The speed of a laboratory mixer is set by hand, often in gloves, on a potentiometer that turns 270 degrees. Its shaft is 6 mm across, split, with 18 knurl teeth, and ends 9 mm above the panel. A nut 10 mm across flats stands 1.5 mm above the panel and the threaded bush 2 mm. A speed scale begins 12 mm from the shaft's axis and must stay visible, and the user has to see which way the control points. Turning takes up to 12 N mm, somewhat more against the end stops. It is wiped with detergent and 70% ethanol. Each mixer has one; plan for 10,000 a year.

It is a small visible part with a toothed bore, so it is injection moulded. ABS gives a good surface at low cost; its press fit has to be checked under alcohol.

The diameter is 22 mm, which leaves 1 mm to the scale. At that radius 12 N mm needs only 1.1 N from the fingers, and eight shallow flutes help a glove. It stands 10 mm high with sides leaning 5 degrees, so it leaves the mould easily.

The wall and top are 2 mm. The hollow inside clears the nut, so the rim can sit 1 mm off the panel and hide it. A hub 5 mm long hangs from the top, ends 2 mm above the bush and carries the 18 teeth. Its bore is 5.8 mm: the split shaft closes a little and holds the knob without a screw. A groove 1 mm wide and 0.4 deep from centre to edge is the pointer.

The model, in CadQuery:

```python
"""Knob, drawn from its rim: z = 0 lies 1 mm above the panel."""

import math
import cadquery as cq

ROOT_R = 0.8
KNOB_D = 22
KNOB_H = 10
KNOB_WALL = 2
KNOB_HUB = 5
KNOB_BORE = 5.8


def tan(degrees):
    return math.tan(math.radians(degrees))


def polar(r, degrees):
    return r * math.cos(math.radians(degrees)), r * math.sin(math.radians(degrees))


def knurl(d):
    """The section of a potentiometer's 18-tooth shaft."""
    return [polar(d / 2 - 0.3 * (k % 2), 10 * k) for k in range(36)]


r, lean, ceiling = KNOB_D / 2, 5, KNOB_H - KNOB_WALL
knob = cq.Workplane("XY").circle(r).extrude(KNOB_H, taper=lean).edges(">Z").fillet(0.7)
cavity = (
    cq.Workplane("XY")
    .circle(r - KNOB_WALL)
    .extrude(ceiling, taper=lean)
    .edges(">Z")
    .fillet(ROOT_R)
)
knob = knob.cut(cavity)

hub_r = KNOB_BORE / 2 + 1.5
hub = (
    cq.Workplane("XZ")
    .polyline(
        [
            (0, ceiling - KNOB_HUB),
            (hub_r - KNOB_HUB * tan(1), ceiling - KNOB_HUB),
            (hub_r, ceiling),
            (0, ceiling),
        ]
    )
    .close()
    .revolve(360, (0, 0), (0, 1))
)
bore = (
    cq.Workplane("XY", origin=(0, 0, ceiling - KNOB_HUB))
    .polyline(knurl(KNOB_BORE))
    .close()
    .extrude(KNOB_HUB)
)
knob = knob.union(hub).cut(bore)

groove = cq.Workplane("XY").cylinder(3 * KNOB_H, 0.55).rotate((0, 0, 0), (0, 1, 0), -lean).val()
grooves = (
    cq.Workplane("XY")
    .polarArray(r + 0.3, 22.5, 360, 8)
    .eachpoint(lambda loc: groove.moved(loc))
)
pointer = (
    cq.Workplane("XY", origin=(0, 0, KNOB_H))
    .center(0, r / 2)
    .slot2D(r + 1, 1, 90)
    .extrude(-0.4)
)

result = knob.cut(grooves).cut(pointer)
```
